The lid of a wooden casket is a curved shell on a frame of four mouldings. This is the frame's head end, 300 a year.
- Datum: outer lower edge. The frame is 724 mm wide overall; the side mouldings have the same section and meet this one at the corners.
- The shell is 9 mm thick and lands on the moulding with its edge cut square to its surface. Its outer lower corner is 27 mm in and 38 mm up, and it rises inwards at 57 degrees from the horizontal.
- The shut lid rests on a flat wooden ledge.
- The lid's padding begins 45 mm in, and its cloth is fixed to the moulding's inner face.
- The shell must be located while the glue sets. Its inner edge must not show from outside.
- Polished red-brown wood, seen close up.

Cherry, moulded in one pass and mitred at both ends, so the four sides need only one set of cutters. The section is 45 mm wide, out to the padding, with a flat underside for the ledge.

The shell's edge settles the top. I cut a rebate whose floor is square to the shell and 9 mm wide, so the edge lands fully on it. Behind it a lip rises to 44 mm above the underside. The shell leans against this lip while the glue sets, and the joint gets a second glue face. The lip thins to about 3 mm at its tip, where only the shell and the lining touch it.

Outside, a band 28 mm high stands at the outline; above it the moulding steps back 16 mm. The exposed corners here are rounded between 2 and 8 mm, which also helps the lacquer to hold on them. The inner lower corner is bare below the cloth and shows when the lid is open. Left sharp, it would hold little lacquer and soon rub bare, so it is rounded to 1 mm. The side mouldings come off the same cutters, so their rounds meet this one at the mitres.

CAD program (CadQuery, mm):

```python
"""Head rim, drawn in its place on the shut casket: z is the height above the casket's underside, so the outer lower edge lies at y = 0, z = TOP."""

import cadquery as cq

WIDTH = 724
TOP = 340
RIM_WIDE = 45
SHELL = 9  # the lid's curved shell: cherry-faced plies, glued over a curved form
EAVE_IN, EAVE_Z, CROWN_RISE = 27, TOP + 38, 182
RIM = [(0, TOP, 2), (RIM_WIDE, TOP, 1), (RIM_WIDE, EAVE_Z + 6), (42, EAVE_Z + 6), (EAVE_IN, EAVE_Z), (18, EAVE_Z, 8), (16, TOP + 28), (0, TOP + 28, 6)]
CROWN_HALF = WIDTH / 2 - EAVE_IN


def profile(corners, long):
    """A bar along X from its section's corners: (a, b), or (a, b, radius) where it is rounded."""
    bar = (
        cq.Workplane("YZ", origin=(-long / 2, 0, 0))
        .polyline([c[:2] for c in corners])
        .close()
        .extrude(long)
    )
    for a, b, radius in (c for c in corners if len(c) == 3):
        bar = bar.edges(cq.selectors.NearestToPointSelector((0, a, b))).fillet(radius)
    return bar


def arch_radius(half, rise):
    return (half**2 + rise**2) / (2 * rise)


def arch(half, rise, long):
    """A bent shell along X whose outer eaves lie at EAVE_Z; its edges are square to it."""
    r = arch_radius(half, rise)
    inner_half = half * (r - SHELL) / r
    inner_z = (rise - r) * SHELL / r
    return (
        cq.Workplane("YZ", origin=(-long / 2, WIDTH / 2, EAVE_Z))
        .moveTo(-half, 0)
        .threePointArc((0, rise), (half, 0))
        .lineTo(inner_half, inner_z)
        .threePointArc((0, rise - SHELL), (-inner_half, inner_z))
        .close()
        .extrude(long)
    )


long = WIDTH

# both ends are mitred at 45 degrees
mitre = (
    cq.Workplane("XY")
    .polyline([(-long, -long / 2), (long, -long / 2), (0, long / 2)])
    .close()
    .extrude(2 * TOP)
)

result = profile(RIM, long).cut(arch(CROWN_HALF, CROWN_RISE, long)).intersect(mitre)
```
